Four upright shafts guide a machine table that lifts 200 kg through 250 mm, which makes 800 shafts a year. Each hangs from the table's lift plate, in a 30.03 mm socket 3 mm deep, on an M12 screw that reaches 22 mm below the plate's underside. Measured down from that underside with the table lowered, a 30 mm linear ball bush, fixed to the pedestal, spans 18 to 141 mm and the pedestal's foot lies at 402 mm; the bush must stay fully engaged at the top of the lift, where an off-centre load puts 75 N m on each shaft.

Linear balls need a hard, accurate track, so I start from hardened and ground 30 mm shafting and only work its ends.

Both ends of the lift set the length. Lowered, the shaft may reach 402 mm below the plate; raised, it must still reach 391 mm to fill the bush. At 400 mm long, with 3 mm in the socket, it reaches 397 mm: 5 mm clear of the foot and 6 mm beyond the bush.

Raised, 268 mm stands free between bush and plate. Under 75 N m the shaft bends by 2.4 mrad, with a stress of 29 MPa at its tapped end. A 20 mm shaft would bend five times as far.

The upper end is tapped M12, 28 mm deep, in the soft core; the screw engages 25 mm. A 1 mm chamfer on the lower end leads it into the bush without harming the balls.

CAD program (build123d, mm):

```python
"""Guide shaft, upright: z runs up from its lower end, and the lift plate's underside lies at z = 397."""

from build123d import *

PITCH = {2.5: 0.45, 3: 0.5, 4: 0.7, 5: 0.8, 6: 1, 8: 1.25, 10: 1.5, 12: 1.75}  # ISO 261 coarse
LEAD_IN = 0.5
SHAFT_D = 30
SHAFT_L = 400
SHAFT_THREAD = (12, 28)
BELOW = (Align.CENTER, Align.CENTER, Align.MAX)
CUT = Mode.SUBTRACT


def bore(places, d, depth):
    with Locations(*places):
        Cylinder(d / 2, depth, align=BELOW, mode=CUT)


def blind_thread(places, d, depth):
    """A tapped hole, drilled three pitches deeper."""
    bore(places, d, depth)
    bore(places, round(d - PITCH[d], 1), depth + 3 * PITCH[d])


def turned(*corners):
    """A solid about z through corners (diameter, z) or (diameter, z, chamfer)."""
    with BuildSketch(Plane.XZ) as section:
        Polygon(*[(corner[0] / 2, corner[1]) for corner in corners], align=None)
        for d, z, size in (corner for corner in corners if len(corner) == 3):
            chamfer(section.vertices().sort_by_distance((d / 2, z))[0], size)
    revolve(section.sketch, Axis.Z)


with BuildPart() as shaft:
    turned((0, 0), (SHAFT_D, 0, 1), (SHAFT_D, SHAFT_L, LEAD_IN), (0, SHAFT_L))
    blind_thread([(0, 0, SHAFT_L)], *SHAFT_THREAD)

result = shaft.part
```
